Upper shell of a model helicopter's servo: it covers the gears, holds the output bearing and mounts the servo. Heights z are from the servo's underside, x from its middle. We need 20,000 a year.

- Closes at z 23.3 on a 40 x 20 mm metal case with a round-ended pilot, radius 8.3. The rim presses on a 0.8 mm round seal, in a groove round the pilot out to radius 9.3. Four 1.7 mm thread-forming screws on 35.4 x 15.4 come from below to z 27.4.
- Bearing 6 x 10 x 3 at x 10.2, z 34.5 to 37.5, 130 N radial; a 6 x 1 O-ring above it. A horn turns from z 39.9.
- Gear pins: 2 mm at x -0.2, end z 35.8; 1.5 mm at x -9.8, end z 35.6. Their gears, up to 15.7 mm across, end at z 34.1.
- Output wheel 16.2 mm, z 29.2 to 32; its lug, 2 mm wide at radius 6.1, up to z 33.9, must stop at 90 degrees each way with 70 N.
- Mounting face z 27; rubber bushes on 49 x 10 mm need 4.4 mm holes.
- Oil, dust, vibration.

Glass-filled nylon resists oil, takes thread-forming screws and moulds the lugs in one with the shell. The mould parts at the underside of the lugs, so the walls have 1 degree of draft both ways from there. They are about 1.6 mm thick beside the gears, and the plain roof is 1.2 mm.

The bearing presses into a 9.96 mm seat against a shoulder. Above it a 7.7 mm gland squeezes the O-ring, and the tower ends at z 39.5, 0.4 mm under the horn. Two bosses hang from the roof to locate the pins, with 0.3 mm of end room so that the pins never hold the seam open. Two ribs, 2.4 mm thick, meet the lug at 90 degrees.

The lugs are 2.4 mm thick with a rib between the holes. Each hole opens to the tip by a slot. The 1.4 mm screw holes are 7 mm deep, well past the screws' tips.

The model, in CadQuery:

```python
"""Gear case."""

import math
import cadquery as cq

LENGTH, WIDTH, HEIGHT, CORNER = 40, 20, 36.6, 1.3
DECK = 23.3
OUTPUT_X = 10.2
DRAFT = 1
ROOM_DRAFT = 0.6
LEAD_IN = 0.3
ROOM_R = 8.4
SCREW_PITCH = (35.4, 15.4)  # case screws
SCREW_HOLE_D = 1.9
SCREW_PILOT_D = 1.4
SCREW_PILOT_H = 7
ROOF = 1.2
ROOF_EDGE, BLEND = 0.7, 0.5
KNEE_X, ROOF_SLOPE, BEVEL_X, BEVEL_SLOPE = -1, 13, 17.2, 42
WEDGE_TOP, WEDGE_FOOT, WEDGE_EDGE, WEDGE_CORNER, WEDGE_FOOT_CORNER = 36.9, 32.4, 0.3, 0.8, 1.2
WEDGE_X, WEDGE_FOOT_X, WEDGE_W, WEDGE_FOOT_W = (-13.7, -0.9), (-16.6, -0.3), 17.2, 18.2
LABEL_X, LABEL_SIZE, LABEL_DEPTH = -7.5, (10.4, 16), 0.2
PAD_TOP, PAD_L, PAD_W, PAD_CORNER, PAD_NOTCH_D, PIP_D = 37, 17, 17.8, 0.9, 4.6, 3
TOWER_D, TOWER_TOP, TOWER_DRAFT, TOWER_EDGE = 14.5, 39.5, 5, 1.2
LUG_Z, LUG_T, LUG_SPAN, LUG_W, LUG_CORNER, LUG_EDGE, LUG_BLEND = 27, 2.4, 54, 18, 0.7, 0.2, 0.7
LUG_PITCH, LUG_HOLE_D, LUG_SLOT_W = (49, 10), 4.4, 2.4  # standard servo bay (48 to 49.5 x 10), holes for rubber bushes
LUG_RIB_SPAN, LUG_RIB_W, LUG_RIB_H, LUG_RIB_CORNER = 49, 1.5, 0.8, 0.5
WEDGE_ROOM_W, PIN_BOSS_D, PIN_BOSS_Z = 14.8, 4.4, 34.2
SHAFT_HOLE_D = 6.3
GLAND_D = 7.7
GLAND_H = 1.2
STOP_W = 2
STOP_RIB_T = 2.4
STOP_RIB_GAP = 0.4
STAGES = [(0.3, 12, 51, 0.4, 0.02), (0.3, 14, 50, 0.25, 0.02), (0.4, 15, 33, 0.35, 0.01), (0.4, 13, 39, 0.3, 0.01)]
CENTRES = [m * (pinion + wheel) / 2 for m, pinion, wheel, *_ in STAGES]
MIDDLE_X = OUTPUT_X - CENTRES[3]
OUTER_X = MIDDLE_X - CENTRES[2]
MIDDLE_PIN, OUTER_PIN, MIDDLE_PIN_Z, OUTER_PIN_Z = (2, 15.8), (1.5, 9.8), 20, 25.8  # diameter and length of DIN 5402-3 needle rollers
PIN_END_ROOM = 0.3  # between each pin and the roof
EDGE = 0.15
UPPER_BEARING = (6, 10, 3)
UPPER_BEARING_Z = 34.5
UPPER_SEAT_D = UPPER_BEARING[1] - 0.04
OUTPUT_WHEEL_Z = 29.2
OUTPUT_WHEEL_H = 2.8


def tan(angle):
    return math.tan(math.radians(angle))


PINS = [(MIDDLE_X, *MIDDLE_PIN, MIDDLE_PIN_Z), (OUTER_X, *OUTER_PIN, OUTER_PIN_Z)]  # x, diameter, length, floor of the seat


def level(z, x=0):
    return cq.Workplane("XY", origin=(x, 0, z))


def under(z):
    """A workplane that looks down."""
    return cq.Workplane(cq.Plane((0, 0, z), (1, 0, 0), (0, 0, -1)))


def rounded(length, width, corner):
    return cq.Sketch().rect(length, width).vertices().fillet(corner)


def cone(x, z, bottom_r, top_r, height):
    return cq.Solid.makeCone(bottom_r, top_r, height, cq.Vector(x, 0, z), cq.Vector(0, 0, 1))


def roof_line(wall=0.0):
    """The gear case seen from the side, or the room under its roof, as a block across the width."""
    reach, top = LENGTH / 2 + 1, HEIGHT - wall
    knee, bevel = KNEE_X + wall * tan(ROOF_SLOPE / 2), BEVEL_X - wall * tan(BEVEL_SLOPE / 2)
    points = [
        (-reach, DECK - 1),
        (reach, DECK - 1),
        (reach, top - (reach - bevel) * tan(BEVEL_SLOPE)),
        (bevel, top),
        (knee, top),
        (-reach, top - (reach + knee) * tan(ROOF_SLOPE)),
    ]
    side = cq.Sketch().polygon(points + points[:1]).vertices(">Y").fillet(ROOF)
    return cq.Workplane("XZ", origin=(0, WIDTH, 0)).placeSketch(side).extrude(2 * WIDTH)


def gear_room():
    """The hollow of the gear case, with the bosses and stops that hang in it."""
    ceiling, wedge_wall = HEIGHT - ROOF, ROOF + 0.2
    wedge_lean = (WEDGE_X[0] - WEDGE_FOOT_X[0]) / (WEDGE_TOP - WEDGE_FOOT)
    room = (
        level(DECK)
        .slot2D(2 * OUTPUT_X + 2 * ROOM_R, 2 * ROOM_R)
        .extrude(HEIGHT - DECK, taper=ROOM_DRAFT)
        .intersect(roof_line(ROOF))
    )
    # Hollow of the wedge, over the second and third gear
    sections = []
    for z, narrower in ((WEDGE_FOOT - ROOF, 0), (ceiling, 0.2)):
        start = WEDGE_FOOT_X[0] + wedge_wall + (z - WEDGE_FOOT) * wedge_lean
        section = rounded(OUTPUT_X - start, WEDGE_ROOM_W - narrower, 4)
        sections.append(section.moved(cq.Location((start + OUTPUT_X) / 2, 0, z)))
    room = room.union(cq.Workplane("XY").placeSketch(*sections).loft())
    # Bosses for the gear pins and the upper bearing
    for x in (MIDDLE_X, OUTER_X):
        room = room.cut(cone(x, PIN_BOSS_Z, PIN_BOSS_D / 2, PIN_BOSS_D / 2 + 0.1, HEIGHT - PIN_BOSS_Z))
    boss_r = UPPER_BEARING[1] / 2 + ROOF
    room = room.cut(cone(OUTPUT_X, UPPER_BEARING_Z, boss_r, boss_r + 0.1, ROOF))
    # End stops
    stop_z = OUTPUT_WHEEL_Z + OUTPUT_WHEEL_H + STOP_RIB_GAP
    stop_x = OUTPUT_X - STOP_W / 2 - STOP_RIB_T / 2
    stop_y = UPPER_BEARING[1] / 2 + LEAD_IN + 0.1 + ROOM_R / 4
    stops = (
        level(stop_z)
        .pushPoints([(stop_x, stop_y), (stop_x, -stop_y)])
        .rect(STOP_RIB_T, ROOM_R / 2)
        .extrude(HEIGHT - stop_z)
    )
    return room.cut(stops)


def tower():
    """The housing of the upper bearing, blended into the pad."""
    return (
        level(PAD_TOP, OUTPUT_X)
        .circle(TOWER_D / 2)
        .extrude(TOWER_TOP - PAD_TOP, taper=TOWER_DRAFT)
        .faces(">Z")
        .edges()
        .fillet(TOWER_EDGE)
        .union(level(PAD_TOP, OUTPUT_X).circle(TOWER_D / 2 + BLEND).extrude(-(PAD_TOP - HEIGHT + ROOF)))
        .edges("%CIRCLE")
        .filter(lambda edge: abs(edge.radius() - TOWER_D / 2) < 0.001)
        .fillet(BLEND)
    )


def lugs():
    """Both mounting lugs, blended into the end walls, with their ribs."""
    top, wall = LUG_Z + LUG_T, LENGTH / 2 - LUG_T * tan(DRAFT)
    end, half_width = wall + LUG_BLEND - EDGE / 2, LUG_W / 2 - 2 * LUG_EDGE
    middle = LUG_BLEND * math.sqrt(0.5)
    plate = (
        level(LUG_Z)
        .placeSketch(rounded(LUG_SPAN, LUG_W, LUG_CORNER))
        .extrude(LUG_T, taper=DRAFT)
        .faces(">Z")
        .edges()
        .fillet(LUG_EDGE)
    )
    blend = (
        cq.Workplane("XZ", origin=(0, half_width, 0))
        .moveTo(-end, top)
        .lineTo(end, top)
        .threePointArc((end - middle, top + LUG_BLEND - middle), (end - LUG_BLEND, top + LUG_BLEND))
        .lineTo(LUG_BLEND - end, top + LUG_BLEND)
        .threePointArc((middle - end, top + LUG_BLEND - middle), (-end, top))
        .close()
        .extrude(2 * half_width)
    )
    rib = (
        level(top)
        .placeSketch(rounded(LUG_RIB_SPAN, LUG_RIB_W, LUG_RIB_CORNER))
        .extrude(LUG_RIB_H, taper=TOWER_DRAFT)
    )
    holes = level(LUG_Z).rarray(*LUG_PITCH, 2, 2).circle(LUG_HOLE_D / 2).extrude(LUG_T)
    slots = (
        level(LUG_Z)
        .rarray(LUG_SPAN, LUG_PITCH[1], 2, 2)
        .rect(LUG_SPAN - LUG_PITCH[0], LUG_SLOT_W)
        .extrude(LUG_T)
    )
    return plate.union(blend).union(rib).cut(holes).cut(slots)


# Walls, drafted both ways from the underside of the lugs, and the roof
outline = rounded(LENGTH, WIDTH, CORNER)
case = (
    level(LUG_Z)
    .placeSketch(outline)
    .extrude(HEIGHT - LUG_Z + 1, taper=DRAFT)
    .union(under(LUG_Z).placeSketch(outline).extrude(LUG_Z - DECK, taper=DRAFT))
    .intersect(roof_line())
)
case = (
    case.faces()
    .filter(lambda face: face.normalAt().z > 0.5)
    .edges()
    .filter(lambda edge: abs(edge.Center().x) > LENGTH / 2 - 1 or abs(edge.Center().y) > 1)
    .fillet(ROOF_EDGE)
)

# Wedge with the recess for the label
sections = [
    rounded(end - start, width, corner).moved(cq.Location((start + end) / 2, 0, z))
    for z, (start, end), width, corner in (
        (WEDGE_FOOT, WEDGE_FOOT_X, WEDGE_FOOT_W, WEDGE_FOOT_CORNER),
        (WEDGE_TOP, WEDGE_X, WEDGE_W, WEDGE_CORNER),
    )
]
wedge = cq.Workplane("XY").placeSketch(*sections).loft().faces(">Z").edges().fillet(WEDGE_EDGE)
label = level(WEDGE_TOP, LABEL_X).placeSketch(rounded(*LABEL_SIZE, WEDGE_EDGE)).extrude(-LABEL_DEPTH)
case = case.union(wedge).cut(label)

# Pad round the tower, notched at the pip over the middle pin
pad = (
    level(PAD_TOP, PAD_L / 2)
    .placeSketch(rounded(PAD_L, PAD_W, PAD_CORNER))
    .extrude(-ROOF_EDGE)
    .cut(level(PAD_TOP, MIDDLE_X).circle(PAD_NOTCH_D / 2).extrude(-ROOF_EDGE))
)
pip = level(WEDGE_TOP, MIDDLE_X).circle(PIP_D / 2).extrude(-ROOF / 2)
case = case.union(pad).union(pip).union(tower()).union(lugs())

# Inside
case = case.cut(gear_room())
for d, height in (
    (UPPER_SEAT_D, UPPER_BEARING[2]),
    (GLAND_D, UPPER_BEARING[2] + GLAND_H),
    (SHAFT_HOLE_D, TOWER_TOP - UPPER_BEARING_Z),
):
    case = case.cut(level(UPPER_BEARING_Z, OUTPUT_X).circle(d / 2).extrude(height))
case = case.cut(cone(OUTPUT_X, UPPER_BEARING_Z, UPPER_SEAT_D / 2 + LEAD_IN, UPPER_SEAT_D / 2, LEAD_IN))
case = case.cut(cone(OUTPUT_X, UPPER_BEARING_Z + UPPER_BEARING[2], GLAND_D / 2 + EDGE, GLAND_D / 2, LEAD_IN))
for x, d, length, floor in PINS:
    case = case.cut(level(PIN_BOSS_Z, x).circle(d / 2).extrude(floor + length + PIN_END_ROOM - PIN_BOSS_Z))
    case = case.cut(cone(x, PIN_BOSS_Z, d / 2 + LEAD_IN, d / 2, LEAD_IN))
screw_lead_in = cone(0, 0, SCREW_HOLE_D / 2, SCREW_PILOT_D / 2, 0.5)
screws = level(DECK).rarray(*SCREW_PITCH, 2, 2)
case = case.cut(screws.circle(SCREW_PILOT_D / 2).extrude(SCREW_PILOT_H))
case = case.cut(
    level(DECK).rarray(*SCREW_PITCH, 2, 2).eachpoint(lambda place: screw_lead_in.moved(place), True)
)

result = case
```
